A small caster wheel is built from two core halves that trap a rubber tyre; this is the half on the screw-head side. Measure from the wheel's middle plane outward.

A 608 bearing, 22 mm across and 7 wide, sits from 7 to 14 mm; a spacer 12 mm across continues outward from its inner ring. The tyre is 40 mm wide. It has a 74 mm bore that steps up to 81 mm for the last 2.3 mm at each side, and it must not come off sideways. The opposite half meets this one at the middle plane and offers pilot holes for four 3.5 x 25 tapping screws on a 60 mm circle; they need 8 mm of grip there. The wheel turns at about 100 rpm, usually under 25 N and now and then under 150 N, in mud and wet grass. We need 4,000 a year.

Splitting the wheel at its middle lets each half carry a flange, so the tyre goes on without stretching and is then locked in. This flange is 81 mm across and 2.5 thick, and fills the step in the tyre. Behind it a 74 mm drum supports the bore.

The half is moulded in glass-filled polyamide, with drum and hub as separate thin rings joined by the outer wall, which keeps the walls to about 2 to 4 mm, so that they sink little. Where a post runs into the drum, the plastic is about 5 mm thick from the screw's hole to the tyre; it may sink a little more there, but under the rubber that does no harm.

The bearing's seat is moulded small and bored to 21.92 mm for a press fit, with a lead-in. Its shoulder is at 7 mm. The mould is gated in the middle for even filling, and boring the 19.5 mm centre hole takes the gate away.

Four posts run down to the middle plane and meet the other half. Screw heads sink 3 mm and bear at 17 mm, which leaves 8 mm of a 25 mm screw for the far side.

On their own, the posts would only just run into the drum: by 0.5 mm at the outer wall and by less than 0.1 mm at the middle plane. On either side of each post this would leave a groove that narrows to nothing, where the mould's steel would be a knife edge 17.5 mm high and would soon chip. So a web 8 mm wide joins each post to the drum. It fills the grooves up to where they are about 1.4 mm wide at the outer wall, and a little wider at the middle plane.

CAD program (FreeCAD, mm):

```python
"""Outer core."""

import math
import FreeCAD as App
import Part
from FreeCAD import Vector

RIB_DRAFT = 0.6
RIB_ROOT = 1
MID_CLEAR = 3.9
MID_BOSS = 8
CASTER_W = 40
CORE_R = 40.5
CORE_RIM = 37
CORE_SCREW_R = 30
SPACER_L = 14
CORE_BACK = CASTER_W / 2 - 2.5
CORE_HUB = CASTER_W / 2 + 2
CORE_BORE = 19.5
B608 = (8, 22, 7, 12.5)
BEARING_SEAT, SEAT_LEAD = B608[1] - 0.08, 0.4  # bored after moulding, to a press fit in polyamide
CORE_SEAT = 17


def tan(degrees):
    return math.tan(math.radians(degrees))


def turned(*profile):
    """The section of a round piece, from (radius, z) corners."""
    points = [Vector(r, 0, z) for r, z in profile]
    return Part.Face(Part.makePolygon(points + points[:1]))


def peg(d, root, tip, draft=0):
    """A round boss or hole: d across at z = root, and drafted toward z = tip."""
    height = abs(tip - root)
    base = Vector(0, 0, min(root, tip))
    if not draft:
        return Part.makeCylinder(d / 2, height, base)
    ends = (d / 2, d / 2 - height * tan(draft))[:: 1 if tip > root else -1]
    return Part.makeCone(*ends, height, base)


def cored(d, mouth, end):
    """A moulded hole on a drafted pin, d across at half its depth."""
    return peg(d + abs(end - mouth) * tan(RIB_DRAFT), mouth, end, RIB_DRAFT)


def rectangle(x, length, width, z):
    """A rectangular wire centred at (x, 0, z)."""
    a, b = length / 2, width / 2
    points = [Vector(x - a, -b, z), Vector(x + a, -b, z), Vector(x + a, b, z), Vector(x - a, b, z)]
    return Part.makePolygon(points + points[:1])


def around(shape):
    """Four copies of a shape, evenly spaced about the axis."""
    return [shape.rotated(Vector(0, 0, 0), Vector(0, 0, 1), 90 * i) for i in range(4)]


face, seat, low = CASTER_W / 2, BEARING_SEAT, SPACER_L / 2
core = turned((seat / 2 - 1.5, CORE_HUB), (seat / 2 + 3, CORE_HUB), (seat / 2 + 3.2, face), (CORE_R - 0.6, face), (CORE_R, face - 0.6), (CORE_R, CORE_BACK),
              (CORE_RIM, CORE_BACK), (CORE_RIM - 0.3, 0), (CORE_RIM - 2.5, 0), (CORE_RIM - 2.8, CORE_BACK), (seat / 2 + 3, CORE_BACK),
              (seat / 2 + 2.7, 0), (seat / 2 - 1.3, 0), (seat / 2 - 1.5, low)).revolve(Vector(0, 0, 0), Vector(0, 0, 1), 360)

# the sharp inside corners at the back and the face
corners = [e for e in core.Edges
           if isinstance(e.Curve, Part.Circle)
           and min(abs(e.Curve.Center.z - z) for z in (CORE_BACK, face)) < 0.01
           and e.Curve.Radius < CORE_RIM + 0.1]
core = core.makeFillet(RIB_ROOT, corners)

# bearing seat, bored to size, with a lead-in
core = core.cut(peg(BEARING_SEAT, CORE_HUB, low))
core = core.cut(peg(BEARING_SEAT + 2 * SEAT_LEAD, CORE_HUB, CORE_HUB - SEAT_LEAD, 45))
core = core.cut(peg(CORE_BORE, low, 0))  # takes the gate away

# webs from posts to drum, so that no groove between them narrows to nothing
inset = (CORE_BACK + 1) * tan(RIB_DRAFT)
web = Part.makeLoft([rectangle(CORE_SCREW_R + 2.5, 6, 8, CORE_BACK + 1),
                     rectangle(CORE_SCREW_R + 2.5, 6 - 2 * inset, 8 - 2 * inset, 0)], True, True)
core = core.multiFuse(around(web)).removeSplitter()

out = Vector(CORE_SCREW_R, 0, 0)
post = peg(MID_BOSS + 1.5, CORE_BACK, 0, RIB_DRAFT).translated(out)
core = core.multiFuse(around(post)).removeSplitter()
for hole in (peg(7.2, face, CORE_SEAT), cored(MID_CLEAR + 0.1, 0, CORE_SEAT)):
    for tool in around(hole.translated(out)):
        core = core.cut(tool)

result = core.removeSplitter()
Part.show(result)
```
